Join a thermal camera to the motor that tilts it. Everything is centred on the tilt axis.

The motor's output face is 46 mm across, with three M3 threads, 6.5 mm deep, on a 22 mm circle; its hollow shaft brings the camera's lead through the middle in a sleeve just under 8 mm. The camera's side is 66 mm square with 15 mm corner radii, and has four M3 threads, 6.5 mm deep, on a 44 mm square. It must lie flat on this part, and nothing should stick out past its outline, since brackets pass close by.

The camera weighs 324 g with its centre 46 mm from its side; a hard landing triples the load, to 0.44 N m. Damp, salty air. One per aircraft, 100 a year.

The two screw patterns do not overlap, so one flat plate can carry both. I cut it by laser from 3 mm 5052-H32 and anodise it.

It is fixed to the motor first. Those three screws end up under the camera, so their holes are countersunk to 6.8 mm and the heads lie below the surface. The countersink takes 1.7 mm of the 3 mm. Four screws then hold the camera from the motor's side, through 3.4 mm holes that lie 31 mm from the axis, outside the 23 mm radius of the motor. M3 x 8 screws reach 5 mm into both sets of threads, short of their 6.5 mm depth.

The plate is 62 mm square with 10 mm corners. That keeps it inside the camera's outline, at the corners too. An 8 mm hole in the middle takes the sleeve and lead.

The part in CadQuery (millimetres):

```python
"""Camera plate."""

import math
import cadquery as cq

SERVO_BORE = 8
ROTOR_PCD = 22
YOKE_T = 3
CAMERA_PLATE, CAMERA_PITCH, COUNTERSINK_D = 62, 44, 6.8
CLEAR = {3: 3.4, 4: 4.5, 5: 5.5}  # clearance holes


def polar(radius, angle):
    return radius * math.cos(math.radians(angle)), radius * math.sin(math.radians(angle))


def circle_of(diameter, count, start=0):
    return [polar(diameter / 2, start + k * 360 / count) for k in range(count)]


ROTOR_SCREWS = circle_of(ROTOR_PCD, 3)

plate = (
    cq.Workplane("XY")
    .rect(CAMERA_PLATE, CAMERA_PLATE)
    .extrude(YOKE_T)
    .edges("|Z")
    .fillet(10)
    .faces(">Z")
    .workplane(origin=(0, 0, YOKE_T))
    .tag("top")
    .rarray(CAMERA_PITCH, CAMERA_PITCH, 2, 2)
    .hole(CLEAR[3])
    .workplaneFromTagged("top")
    .hole(SERVO_BORE)
    .workplaneFromTagged("top")
    .pushPoints(ROTOR_SCREWS)
    .cskHole(CLEAR[3], COUNTERSINK_D, 90)  # ISO 10642 M3
)

result = plate
```
